Side thrusters of an underwater vehicle draw water through two deck openings, each 200 mm wide and 274 mm long. Upright bars at 49 mm pitch must keep out anything thicker than 50 mm, and this is one of them; 40 are needed a year. The opening is cut in a 7.94 mm welded aluminium frame that lies under a 3.04 mm skin, and the bar's top should be flush with the skin. From the opening's aft edge, cross ribs stand 32 mm aft and 413 mm forward, below the frame. If weed blocks the grille, suction puts about 170 N on each bar. It lives in sea water and is painted with the frame.

The bar has to span 274 mm, sit flush and stay put under 170 N. I cut it from 4.76 mm plate of 5052-H32, the same alloy as the frame, so it welds straight in. At 49 mm pitch that leaves 44 mm between bars, inside the 50 mm limit.

It stands on edge, 55 mm deep. As a simple beam it sees 170 × 274/8 = 5.8 N m, only 2.4 MPa, so strength doesn't govern.

The upper 11 mm stands between the ends of the opening and fills frame and skin thickness. At 274 mm, the same as the opening, cutting tolerance alone can keep it out, so I make this part 273 mm long, which leaves 0.5 mm at each end. Below that, ears run under the frame, 24 mm aft and 90 mm forward. They set the bar's height without a jig, give the weld its length and stop the bar from being pulled up out of the deck. Suction pulls it down, off the frame, and there the welds alone hold it: 85 N an end, on a 3 mm fillet along both sides of the 24 mm ear, is 85/(2 × 24 × 2.1) = 0.8 MPa. The aft ear ends about 8 mm short of the rib. The outline is one laser cut with no bend.

The model, in CadQuery:

```python
"""Grille slat, drawn on its side: x runs forward from the opening's aft edge, y up from the skin's top, z through the plate."""

import cadquery as cq

SKIN = 3.04
THIN = 4.76
FRAME = 7.94
GRILLE_Y = (492, 766)
SLAT_H = 55
END_GAP = 0.5  # between the bar's upper part and each end of the opening

opening = GRILLE_Y[1] - GRILLE_Y[0]

slat = (
    cq.Workplane("XY")
    .moveTo(END_GAP, -SLAT_H)
    .rect(opening - 2 * END_GAP, SLAT_H, centered=False)
    .extrude(THIN)
)
ears = (  # ears under the frame
    cq.Workplane("XY")
    .moveTo(-24, -SLAT_H)
    .rect(24 + opening + 90, SLAT_H - SKIN - FRAME, centered=False)
    .extrude(THIN)
)

result = slat.union(ears, clean=True)
```
